The neck of a toy robot stands fixed in the torso and lets the head turn 30° each way, with friction that keeps its pose; heights are in mm from the floor. The torso's halves close round it: a deck at 94.1 with a hole of radius 16.5, a seat of radius 19.3 that narrows to 17.7 at 98.8, and a slot on each side, 3.2 wide, from that hole out to radius 19.3, right through the deck, which is 1.1 thick. The head rests at 103.2 with a wall 1.5 thick and a 14.2 hole, over which a rubber ring of 14 bore and 1.5 cord is to be squeezed to 1.2; two tubes of radius 3.2 run rearward in the head at 12.6 to each side, 107.7 high, six thin leads with a plug of 9.1 × 3.1 pass through the neck, a twist brings about 180 mNm, and 100,000 are made a year.

The leads and the ring have to be on the neck before any shell closes round it, so it is one piece and not two halves. It is moulded in ABS, split through its axis, and a slide cores it from below.

- The foot has a radius of 19.2 mm and the column 17.6 mm, so the torso's narrower opening traps it.
- Two keys, 3 mm wide, drop into the torso's slots. At a radius of 18.4 mm they share 180 mNm as 4.9 N each.
- The stem is 14 mm thick. Its flange stands 2.7 mm over the head's seat, which leaves the ring its 1.2 mm above the wall.
- The bore is 10 mm wide and passes the plug, whose diagonal is 9.6 mm.
- A lobe 6.6 mm wide runs rearward from the flange to 13 mm from the axis. It meets one of the head's tubes at 30°, so the leads can't be wound up.

The part in FreeCAD (millimetres):

```python
"""Neck."""

import math

import FreeCAD as App
import Part
from FreeCAD import Vector

WALL = 1.5
DRAFT = 0.7  # degrees, on posts, ribs and pockets
WELL_R = 3.2
NECK_Z = 103.2  # the face that the head turns on
JAW_SCREW = (12.6, 107.7)
BIG_STEM_R = 7
STEM_WALL = 2
SQUEEZED = 1.2
FLANGE_W = 2.2
FLANGE_T = 1.2
NECK_TURN = 30
NECK_R, NECK_FOOT_R, NECK_FOOT_Z, NECK_CREASE_Z = 17.6, 19.2, 94.2, 99.2


def tan(degrees):
    return math.tan(math.radians(degrees))


def turned(wire):
    """A body of revolution from a closed profile in the XZ plane."""
    return Part.Face(wire).revolve(Vector(0, 0, 0), Vector(0, 0, 1), 360)


def rounded(before, corner, after, radius):
    """The arc that rounds a corner between two straight lines."""
    a = (before - corner).normalize()
    b = (after - corner).normalize()
    half_angle = a.getAngle(b) / 2
    middle = (a + b).normalize()
    length = radius / math.tan(half_angle)
    return Part.Arc(corner + a * length,
                    corner + middle * (radius / math.sin(half_angle) - radius),
                    corner + b * length)


def under(z, start=0, slope=DRAFT):
    """All that lies under a very flat pyramid, which has the height z at the radius start: a face with draft to both halves of a mould."""
    reach = 150
    top = z + start * tan(slope)
    drop = reach * math.sqrt(2) * tan(slope)
    corners = [(-reach, top - reach), (reach, top - reach), (reach, top - drop), (0, top), (-reach, top - drop)]
    points = [Vector(x, -reach, height) for x, height in corners]
    roof = Part.Face(Part.makePolygon(points + points[:1])).extrude(Vector(0, 2 * reach, 0))
    # the pyramid's edges run along X and Y
    return [roof.rotated(Vector(0, 0, 0), Vector(0, 0, 1), angle) for angle in (45, 135)]


SIDES = (1, -1)


def stem(z, radius, wall):
    """A hollow stem that passes a wall, with the flange that squeezes a rubber ring against it."""
    under, inner = wall + SQUEEZED + 0.03, radius - STEM_WALL
    profile = [(inner, -1), (radius, -1), (radius, under), (radius + FLANGE_W, under + 0.06),
               (radius + FLANGE_W, under + FLANGE_T), (inner, under + FLANGE_T + 0.12)]
    points = [Vector(r, 0, z + height) for r, height in profile]
    return turned(Part.makePolygon(points + points[:1]))


def neck_room():
    foot = NECK_FOOT_Z
    return [(NECK_FOOT_R - WALL, foot), (NECK_FOOT_R - WALL - 0.05, foot + 1.2), (NECK_R - WALL - 0.2, NECK_CREASE_Z - 0.6), (NECK_R - WALL - 0.3, NECK_Z - 1.8), (BIG_STEM_R - STEM_WALL, NECK_Z - WALL)]


def neck_keys():
    inner, outer = NECK_FOOT_R - WALL, NECK_FOOT_R - 0.2
    return [Part.makeBox(outer - inner, 3, 1.9, Vector(min(side * inner, side * outer), -1.5, NECK_FOOT_Z - 1.4))
            for side in SIDES]


flange_z = NECK_Z + WALL + SQUEEZED + 0.1
reach = 13  # of the lobe that stops on the helmet's screw wells
half = (JAW_SCREW[0] - WELL_R - 0.05 - reach * math.sin(math.radians(NECK_TURN))) / math.cos(math.radians(NECK_TURN))

room = [Vector(r, 0, z) for r, z in neck_room()]
outside = [Vector(r, 0, z) for r, z in [
    (BIG_STEM_R - STEM_WALL, NECK_Z + 1), (NECK_R, NECK_Z + 1), (NECK_R, NECK_CREASE_Z + 0.5),
    (NECK_R - 0.45, NECK_CREASE_Z), (NECK_R, NECK_CREASE_Z - 0.4), (NECK_FOOT_R, NECK_FOOT_Z + 1.6), (NECK_FOOT_R, NECK_FOOT_Z)]]
arc = rounded(room[2], room[3], room[4], WALL / 2).toShape()
arc_start = arc.valueAt(arc.FirstParameter)
arc_end = arc.valueAt(arc.LastParameter)
if arc_start.distanceToPoint(room[2]) > arc_end.distanceToPoint(room[2]):
    arc_start, arc_end = arc_end, arc_start
lines = Part.makePolygon([arc_end, room[4]] + outside + room[:3] + [arc_start])
neck = turned(Part.Wire(lines.Edges + [arc]))
for roof in under(NECK_Z, BIG_STEM_R):
    neck = neck.common(roof)

low, high = flange_z + 0.02, flange_z + FLANGE_T - 0.15
inset = (reach - BIG_STEM_R) * tan(DRAFT)
lobe = Part.makeWedge(-half, BIG_STEM_R, low, low + inset, -half + inset,
                      half, reach, high, high - inset, half - inset)

neck = neck.multiFuse([stem(NECK_Z, BIG_STEM_R, WALL), lobe] + neck_keys())

result = neck.removeSplitter()
Part.show(result)
```
